We need a diagonal for a welded side arm, 24 a year. The arm has a horizontal beam and, at its outer end, an upright that carries a gantry foot. Both are 60 mm square tube with 5 mm walls.

Take the beam's top face and the upright's inner face as datums; they are square to each other. The diagonal's centre line starts on the beam 332 mm inboard of the upright and rises at 60° to the horizontal. It must stay below the upright's top, which is 645 mm above the beam's top face.

The foot pushes sideways with up to 200 N, 655 mm above the beam's top face. The diagonal should keep that bending out of the corner between beam and upright. The arm stands indoors and is painted after joining.

At 60° the centre line reaches the upright 575 mm above the beam. If the corner were a free hinge 30 mm below the beam's top face, the 200 N push would put about 420 N along the brace. On the 1,100 mm² of a 60 × 60 × 5 mm tube that is 0.4 MPa, so strength doesn't choose the section. I use this S235 tube because the beam and upright are sawn from the same bar, and equal widths bring the side walls flush for welding. The tubes' rounded corners leave a groove up to 5 mm deep along each side of both joints, which the weld must fill.

The piece is 664 mm long on its centre line. The foot is sawn 30° off square to lie flat on the beam, the head 60° off square to lie flat on the upright. The head's contact is 120 mm long and ends 10 mm below the upright's top.

Both ends are closed by their neighbours, so a 4 mm vent goes through the lower wall, 150 mm from the foot.

CAD program (CadQuery, mm):

```python
"""Outrigger brace, the side arm's diagonal. It lies along x; the origin is where its centre line meets the beam's top face, and -y is its lower side. In place, x rises at 60 degrees toward the upright."""

import math
import cadquery as cq


def cos(a):
    return math.cos(math.radians(a))


def tan(a):
    return math.tan(math.radians(a))


TUBE, TUBE_WALL, TUBE_R = 60, 5, 5
RIG_POST_X = 1048
BRACE_ANGLE, BRACE_FOOT = 60, 686
BRACE_CUT = ((RIG_POST_X - TUBE / 2 - BRACE_FOOT) / cos(BRACE_ANGLE), BRACE_ANGLE - 90, BRACE_ANGLE)
TUBE_VENT_AT, TUBE_VENT_D = (150, -TUBE / 2, 0), 4


def mitred(profile, cut, reach):
    """A length of stock along x, sawn at both ends as seen on the plane."""
    length, start, end = cut
    bar = (
        cq.Workplane("YZ", origin=(-2 * reach, 0, 0))
        .placeSketch(profile)
        .extrude(length + 4 * reach)
    )
    between_cuts = (
        cq.Workplane("XY")
        .polyline([
            (-reach * tan(start), -reach),
            (length - reach * tan(end), -reach),
            (length + reach * tan(end), reach),
            (reach * tan(start), reach),
        ])
        .close()
        .extrude(2 * reach, both=True)
    )
    return bar.intersect(between_cuts)


profile = (
    cq.Sketch()
    .rect(TUBE, TUBE)
    .vertices()
    .fillet(TUBE_R)
    .reset()
    .rect(TUBE - 2 * TUBE_WALL, TUBE - 2 * TUBE_WALL, mode="s")
)

vent = cq.Workplane("XZ", origin=TUBE_VENT_AT).circle(TUBE_VENT_D / 2).extrude(-TUBE_WALL)

result = mitred(profile, BRACE_CUT, TUBE).cut(vent)
```
